- Job: spreads the pull of a leg-assist suit's waist frame over the inside of a fabric belt, at the wearer's back.
- Datum: midway between two upright M4 screws, 122 mm apart (at +61 and −61 mm).
- The screws come from the frame side through 8 mm sleeves in the 5 mm belt. Each reaches 4.4 mm past the sleeve's end, and no nut may stand toward the wearer.
- The belt's edges lie at +71 and −91 mm.
- A foam pad, 136 mm wide and 10 mm thick, is glued on the wearer's side, from +65 to −85 mm.
- Load: 54 N·m that tips the frame against the back, about 440 N push and pull at the screws.
- Sweat and indoor air. 5 a year.

The plate must hold two screws without nuts and press evenly on the belt. I thread it directly and take 4.76 mm sheet, so the 4.4 mm of screw stays inside it. It is 60 × 140 mm, which leaves 9 mm beyond each screw and 1 mm under the belt's top edge.

Even if the whole plate were held at its middle, 440 N at 61 mm on a 60 × 4.76 mm section gives about 120 MPa. 5052-H32 stands that, resists sweat and is cheap as sheet. It is laser-cut, then tapped M4 and anodised.

The top 5 mm isn't covered by the pad, but it stands 10 mm behind the pad's face. The corners have an 8 mm radius so that they don't dig into the belt.

CAD program (FreeCAD, mm):

```python
"""Backing plate. y is up and z points to the wearer, from the face on the belt. The origin lies 5 mm below the middle between the screws."""

import FreeCAD as App
import Part
from FreeCAD import Vector

BELT_SCREWS = [(0, 66), (0, -56)]
BACKING_W = 60
BACKING_L = 140
BACKING_T = 4.76

middle = (BELT_SCREWS[0][1] + BELT_SCREWS[1][1]) / 2
plate = Part.makeBox(BACKING_W, BACKING_L, BACKING_T, Vector(-BACKING_W / 2, middle - BACKING_L / 2, 0))
corners = [e for e in plate.Edges if abs(e.BoundBox.ZLength - BACKING_T) < 0.01]
plate = plate.makeFillet(8, corners)

for x, y in BELT_SCREWS:
    plate = plate.cut(Part.makeCylinder(4 / 2, BACKING_T, Vector(x, y, 0)))

result = plate
Part.show(result)
```
